A servo's gears turn on two hardened 2 mm pins, fixed at their lower ends. This part supports the upper ends in a glass-filled nylon cover.

- Seat in the cover: moulded, 4.17 mm in diameter, 3.8 mm deep with a 0.3 mm lead-in.
- Height: the lower end must stand 0.2 mm clear of the cover's boss, because a gear's end face runs against it.
- Pins: their ends have a 0.2 mm chamfer, and they enter from below as the cover is lowered, out of the assembler's sight, by 3.2 mm on one pin and 3.6 mm on the other. They must slide in without force.
- Load: up to 190 N across the pin at stall.
- Quantity: two in each servo, 100,000 a year.

On bare nylon the small pin would press hard and wear its hole, so the bush spreads the load. At 4.2 mm outside it bears on the moulding with an average of 190 / (4.2 × 3.2) = 14 MPa. The knurl leaves 0.4 mm of land in each 0.6 mm of pitch, so the lands press with 14 × 0.6 / 0.4 = 21 MPa, well within what glass-filled nylon stands. The pin bears on the bush with an average of 190 / (2 × 2.7) = 35 MPa, which brass takes easily. Brass C360 also turns fast from rod and runs well against a steel gear face.

The length is 4 mm: 3.8 mm in the seat and 0.2 mm proud as the thrust face. The outside is knurled and, measured over the knurl, 0.03 mm over its seat, so it bites into the nylon. A plain 4.2 mm cylinder would hold by that 0.03 mm squeeze alone, which fades as nylon creeps, and the gear's face could then turn it. The knurl has 22 straight grooves, 0.1 mm deep and 0.2 mm wide. It ends 0.5 mm short of the thrust face, which stays whole for the gear. A chamfer 0.3 mm long and 0.15 mm deep leads it in.

The bore is reamed to 2.01 mm, which lets the pin slide yet stay upright. Its lower mouth opens to 2.6 mm, so that a pin slightly out of place finds its way in unseen.

The part in OpenSCAD (millimetres):

```openscad
// Pin bush, drawn upside down: z = 0 is its upper end, which enters the cover first, and the pin enters at z = 4.

$fn = 96;

LEAD_IN = 0.3;
PIN_D = 2;
PIN_SLIDE = 0.01;
BUSH_D = 4.2;
UPPER_BUSH_H = 4;
KNURL_GROOVES = 22;  // straight, at 0.6 pitch; the crests stay at BUSH_D
KNURL_DEPTH = 0.1;
KNURL_END = 3.5;  // short of the thrust face

// The half section of a round piece, from [diameter, z] points.
module section(points) {
    polygon([for (p = points) [p[0] / 2, p[1]]]);
}

bore = PIN_D + PIN_SLIDE;

difference() {
    rotate_extrude()
        section([
            [bore, 0],
            [BUSH_D - LEAD_IN, 0],
            [BUSH_D, LEAD_IN],
            [BUSH_D, UPPER_BUSH_H],
            [bore + 2 * LEAD_IN, UPPER_BUSH_H],
            [bore, UPPER_BUSH_H - LEAD_IN]
        ]);

    // Knurl that bites into the nylon, of 90 degree grooves
    linear_extrude(KNURL_END)
        for (i = [0 : KNURL_GROOVES - 1])
            rotate((i + 0.5) * 360 / KNURL_GROOVES)
                translate([BUSH_D / 2, 0])
                    polygon([
                        [-KNURL_DEPTH, 0],
                        [KNURL_DEPTH, -2 * KNURL_DEPTH],
                        [KNURL_DEPTH, 2 * KNURL_DEPTH]
                    ]);
}
```
